Sixteen cables, 3 to 8 mm thick, cross an open slot between the chassis and the cabinet of a mobile robot. They need a guard that also covers the sheet edges on both sides.

- Datum: the upper face of the chassis plate, 6 mm thick, with a 56.5 mm hole.
- The cabinet's floor sheet starts 51 mm above the datum. It is 2 mm thick and has a 56.5 mm hole in line with the first.
- The part is set in the chassis first; the cabinet is then lowered over it onto its own supports, and must not rest on this part.
- It must stay in place without tools once the cabinet is on.
- Safety scanners look through the slot, so it may be at most 70 mm wide.
- Cables must be replaceable one at a time.
- Indoors; vibration from driving; 150 a year.

Acetal is smooth and insulating, and at 150 a year it is cheaper to turn it from tube than to pay for a mould.

The 46 mm bore is filled to about 17 % by the sixteen cables, which leaves room to draw one out past the others. Its ends have 1.5 mm chamfers, so that no cable bends over a sharp edge.

A 56 mm neck at each end passes through the sheets. The lower one comes out 2 mm below the plate and the upper one 3 mm above the floor, so both raw sheet edges are covered.

Between them a 64 mm collar stands on the chassis plate. It is 50 mm tall in a 51 mm gap, so the part cannot climb out. No screw or glue is needed.

The 1 mm left over keeps the cabinet off it. A gap of 0.2 mm would be too little: a turned length of this size commonly varies by 0.3 mm either way, and the sheets are not flat to 0.2 mm. With 1 mm, the longest collar still leaves 0.7 mm for the sheets, and even when the part is lifted by 1 mm the lower neck still reaches 1 mm below the plate.

CAD program (FreeCAD, mm):

```python
"""Cable sleeve. z = 0 is the ground under the robot; the brief's datum, the chassis plate's upper face, is at TOP_Z = 204."""

import math
import FreeCAD as App
import Part
from FreeCAD import Vector

LEAD_IN = 0.5
CABINET_Z = 255
FLOOR = 2
SLEEVE = dict(d=56, bore=46, collar=64, play=1)  # cable way across the scanner slot; the play keeps the cabinet's floor off its collar
TUB = dict(top=198)
TOP_PLATE = dict(thick=6)
TOP_Z = TUB["top"] + TOP_PLATE["thick"]


def outline(profile):
    """A turned profile's corners as (diameter, z), with its chamfers worked in.
    A corner is (diameter, z) or (diameter, z, chamfer)."""
    points = []
    for k, (d, z, *more) in enumerate(profile):
        if more:
            for other in (profile[k - 1], profile[(k + 1) % len(profile)]):
                run = math.hypot((other[0] - d) / 2, other[1] - z)
                points.append((d + (other[0] - d) * more[0] / run, z + (other[1] - z) * more[0] / run))
        else:
            points.append((d, z))
    return points


def section(profile):
    """The half section of a turned piece, on the XZ plane."""
    points = [Vector(d / 2, 0, z) for d, z in outline(profile)]
    return Part.Face(Part.makePolygon(points + points[:1]))


def sleeve_profile():
    low, high = TUB["top"] - 2, CABINET_Z + FLOOR + 3
    d, bore, collar = SLEEVE["d"], SLEEVE["bore"], SLEEVE["collar"]
    collar_top = CABINET_Z - SLEEVE["play"]
    return [(bore, low, 1.5), (d, low, LEAD_IN), (d, TOP_Z), (collar, TOP_Z), (collar, collar_top), (d, collar_top), (d, high, LEAD_IN), (bore, high, 1.5)]


sleeve = section(sleeve_profile()).revolve(Vector(0, 0, 0), Vector(0, 0, 1), 360)

result = sleeve
Part.show(result)
```
